The fibre of a 1500 W laser plugs into a bought receiver, which has to stand on top of a cutting head. Design the piece between them. It must hold the receiver in line with the beam and keep dust out.

Zero is the head's top face, plus toward the fibre. The head is 70 mm square, with a 46 mm bore in the middle and four M4 threads at x = ±8, y = ±27. The receiver has an M30 x 1.5 thread, 11 mm long with the 3 mm relief under its shoulder, and that shoulder must rest at 60. The beam needs 23 mm free.

A drawer with a cover glass slides in sideways just below. Its soft seal, 24 to 28 mm across, presses on your lower end, which must lie at −7 within 0.02 mm. Stray light heats the inside. We make 200 heads a year.

Everything sits on one axis, so I turn it from 6061 bar. Aluminium carries the stray heat away, and black anodising soaks up stray light.

A spigot of 45.96 mm enters the head's bore and centres the part. It is 7 mm long, and its end is the face that the drawer's seal presses on. That face and the flange's shoulder set the squeeze of the seal, so their distance is held to 0.02 mm and the face is finished to Ra 0.8. The 23 mm bore has a 1 mm chamfer there, because the seal slides across its mouth.

The flange is 68 mm across, inside the head's outline, and 13 mm thick. The M4 heads are sunk 5 mm into it.

Above it a neck of 44 mm leads up to 60, where the receiver's shoulder rests. The M30 thread is 14 mm deep, so the receiver meets its shoulder before the thread ends.

CAD program (build123d, mm):

```python
"""Collimator barrel, drawn in the head's frame: z runs with the beam, away from the fibre.
The head's top face, zero in the brief, lies at z = -45, so a height h in the brief is z = -45 - h here."""

import math
from dataclasses import dataclass, replace
from build123d import *

METRIC = {3: (0.5, 3.4, 5.5, 2.5), 4: (0.7, 4.5, 7, 3), 5: (0.8, 5.5, 8.5, 4), 6: (1, 6.6, 10, 5), 8: (1.25, 9, 13, 6), 10: (1.5, 11, 16, 8),
          16: (2, 17.5, 24, 14)}
FLUSH_HEAD = 2.24  # a countersunk head, in diameters: ISO 10642
LEAD_IN = 0.5  # chamfer round the spigot's end and the flange's edge on the head
FIT = 0.04  # what comes off a spigot's diameter
FLIP = Rot(180, 0, 0)


def corners(u, v, at=(0, 0)):
    return [(at[0] + a * u / 2, at[1] + b * v / 2) for a, b in ((1, 1), (-1, 1), (-1, -1), (1, -1))]


def outline(points, at=Plane.XY):
    """A face through corners (u, v). A third number rounds the corner, or chamfers it if negative."""
    spots, ends, edges = [Vector(p[0], p[1]) for p in points], [], []
    for k, (p, here) in enumerate(zip(points, spots)):
        size = p[2] if len(p) > 2 else 0
        a, b = (spots[k - 1] - here).normalized(), (spots[(k + 1) % len(spots)] - here).normalized()
        half = math.radians(a.get_angle(b)) / 2
        back = size / math.tan(half) if size > 0 else -size
        ends.append((here + a * back, here + (a + b).normalized() * (size / math.sin(half) - size) if size > 0 else None, here + b * back))
    for (start, crown, end), (onward, _, _) in zip(ends, ends[1:] + ends[:1]):
        if crown is not None:
            edges.append(Edge.make_three_point_arc(start, crown, end))
        elif (end - start).length > 1e-6:
            edges.append(Edge.make_line(start, end))
        if (onward - end).length > 1e-6:
            edges.append(Edge.make_line(end, onward))
    return at * Face(Wire(edges))


def spin(profile, at=Location(), mode=Mode.ADD, arc=360):
    """Revolves a half section (r, z) about the z of at."""
    revolve(at * outline(profile, Plane.XZ), Axis(Plane(at).origin, Plane(at).z_dir), arc, mode=mode)


@dataclass(eq=False)
class Holes:
    """Like holes. Each place lies in the face that the tool enters, with z pointing out. kind: drill, sink (flat floor), ream or tap."""
    places: tuple
    d: float
    depth: float
    kind: str = "drill"
    through: bool = True
    fine: float = 0
    beyond: float = 0  # how far the drill goes on, if the hole is a passage
    cone: float = 0  # diameter of its countersink

    @property
    def pitch(self):
        return self.fine or METRIC[self.d][0]

    @property
    def drill(self):
        size = self.d - {"tap": self.pitch if self.kind == "tap" else 0, "ream": 0.2}.get(self.kind, 0)
        step = 0.25 if size > 13 and self.kind == "ream" else 0.05
        return round(round(size / step) * step, 2)

    @property
    def drilled(self):
        """Depth of the drill's full diameter."""
        return self.depth + (self.beyond or (0 if self.through else 2 * self.pitch if self.kind == "tap" else 1 if self.kind == "ream" else 0))

    def moved(self, place):
        return replace(self, places=tuple(place * p for p in self.places))

    def cutters(self):
        r, core = self.d / 2, self.drill / 2
        mouth = [(self.cone / 2 + 0.2, 0.2), (r, r - self.cone / 2)] if self.cone else [(r, 0.2)]
        half = [(0, 0.2), *mouth, (r, -self.depth - 0.2 * self.through)]
        if self.through or self.kind == "sink":
            half += [(0, half[-1][1])]
        else:
            half += [(core, -self.depth), (core, -self.drilled)] * (core < r) + [(0, -self.drilled - 0.6 * core)]
        tool = Solid.revolve(outline(half, Plane.XZ), 360, Axis.Z)
        return [tool.moved(p) for p in self.places]


def holes(at, spots, d, depth, kind="drill", through=True, fine=0, beyond=0):
    return Holes(tuple(at * Pos(*s) for s in spots), d, depth, kind, through, fine, beyond)


def drill(groups):
    for group in groups:
        add(group.cutters(), mode=Mode.SUBTRACT)


@dataclass(eq=False)
class Screws:
    """A pattern of screws. Their heads bear on the plane at; they pass grip and go on into their threads."""
    at: Location
    spots: list
    d: int
    length: float
    grip: float
    flush: bool = False  # countersunk, with their tops in that plane

    @property
    def places(self):
        return [self.at * Pos(*s) for s in self.spots]

    def moved(self, place):
        return replace(self, at=place * self.at)

    def clear(self, sunk=0.0, depth=None):
        """Clearance holes, with counterbores if the heads lie sunk under the face."""
        top = self.at * Pos(0, 0, sunk)
        passing = replace(holes(top, self.spots, METRIC[self.d][1], sunk + (depth or self.grip)), cone=FLUSH_HEAD * self.d * self.flush)
        return [passing] + [holes(top, self.spots, METRIC[self.d][2] + 1, sunk, "sink", False)] * (sunk > 0)

    def tapped(self, through=0.0):
        depth = through or self.length - self.grip + math.ceil(2 * METRIC[self.d][0])
        return [holes(self.at * Pos(0, 0, -self.grip), self.spots, self.d, depth, "tap", bool(through))]


def under(z):
    """The plane at z, seen from below."""
    return Pos(0, 0, z) * FLIP


BODY_Z = (-45, 105)
BEAM_BORE = 23
WIDE_BORE = 46
DRAWERS = (-32, 82)
SLOT = (42, 12)
SLOT_RAMP = 1
BARREL_SCREWS = Screws(under(BODY_Z[0] - 8), corners(16, 54), 4, 16, 8)
BARREL_TOP, SOCKET_THREAD = -105, 30
BARREL_END = DRAWERS[0] - SLOT[1] / 2
BARREL = [(BEAM_BORE / 2, BARREL_END, -SLOT_RAMP), ((WIDE_BORE - FIT) / 2, BARREL_END, -LEAD_IN), ((WIDE_BORE - FIT) / 2, BODY_Z[0]),
          (34, BODY_Z[0], -LEAD_IN), (34, BODY_Z[0] - 13, -1), (22, BODY_Z[0] - 13), (22, BARREL_TOP, -1), (SOCKET_THREAD / 2, BARREL_TOP), (SOCKET_THREAD / 2, BARREL_TOP + 14),
          (SOCKET_THREAD / 2 - 0.75, BARREL_TOP + 14), (SOCKET_THREAD / 2 - 0.75, BARREL_TOP + 20), (BEAM_BORE / 2, BARREL_TOP + 20)]
profile = BARREL
drilled = BARREL_SCREWS.clear(5)

with BuildPart() as part:
    spin(profile)
    drill(drilled)

result = part.part
```
